Beside each end of a conveyor's drive roller there is an open slot, 15 mm wide, between the roller and its bearing block. Fingers and wood chips can fall in. Close it from above, on the left and on the right, leaving no gap over 5 mm.

From the roller's axis: the block's flat top is 43 mm up and 35 mm wide. Along its middle it has two M4 threads, 8 mm deep, at 45 and 85 mm towards the conveyor. The conveyor's side ends 45 mm from the axis, and its top is 42 mm up. On the other side of the axis a fixed crossbar begins at 31 mm. On one side a sensor shelf hangs 50 mm above the axis, over the screws.

The roller is squared by shifting its blocks, and the crossbar goes with them. Nothing rests on the cover. We use 80 a year.

Only 7 mm is free between the block's top and the shelf. A 2 mm sheet and the 4 mm head of an M4 screw take 6 mm of it, so the cover is a flat piece of S235, laser-cut and blackened.

It is 46 mm wide: 35 mm on the block and 11 mm over the slot, which leaves 4 mm to the roller's end. Lengthwise it measures 123 mm. It starts 28 mm beyond the axis, 3 mm short of the crossbar, and runs 95 mm the other way. There it laps the conveyor's side by 50 mm, 1 mm above it, and takes in both screws.

Since it sits on the bearing block, it moves with roller and crossbar when the roller is squared, and the gaps stay as they are.

The two holes are plain, 4.5 mm across. With no countersinks and no bends the same piece fits the left and the right, turned over.

The part in build123d (millimetres):

```python
"""Nip cover. The origin lies 44 mm above the roller's axis, in the middle of the block's width and of the sheet; +x runs towards the conveyor, +y over the slot."""

from build123d import *

CLEAR = {3: 3.4, 4: 4.5, 5: 5.5, 6: 6.6, 8: 9, 10: 11, 12: 13, 16: 18}  # clearance holes
BED_W = 700
ROLLER_L = 670
BLOCK_T = 35
NIP_GAP = 4
NIP_COVER_XS = (-28, 95)
NIP_COVER_T = 2
NIP_COVER_SCREW_XS = (45, 85)
NIP_COVER_IN = (BED_W - ROLLER_L) / 2 - NIP_GAP

start, end = NIP_COVER_XS
with BuildPart() as cover:
    with BuildSketch():
        with Locations((start, -BLOCK_T / 2)):
            RectangleRounded(end - start, BLOCK_T + NIP_COVER_IN, 3, align=Align.MIN)
        with Locations(*[(x, 0) for x in NIP_COVER_SCREW_XS]):
            Circle(CLEAR[4] / 2, mode=Mode.SUBTRACT)
    extrude(amount=NIP_COVER_T / 2, both=True)

result = cover.part
```
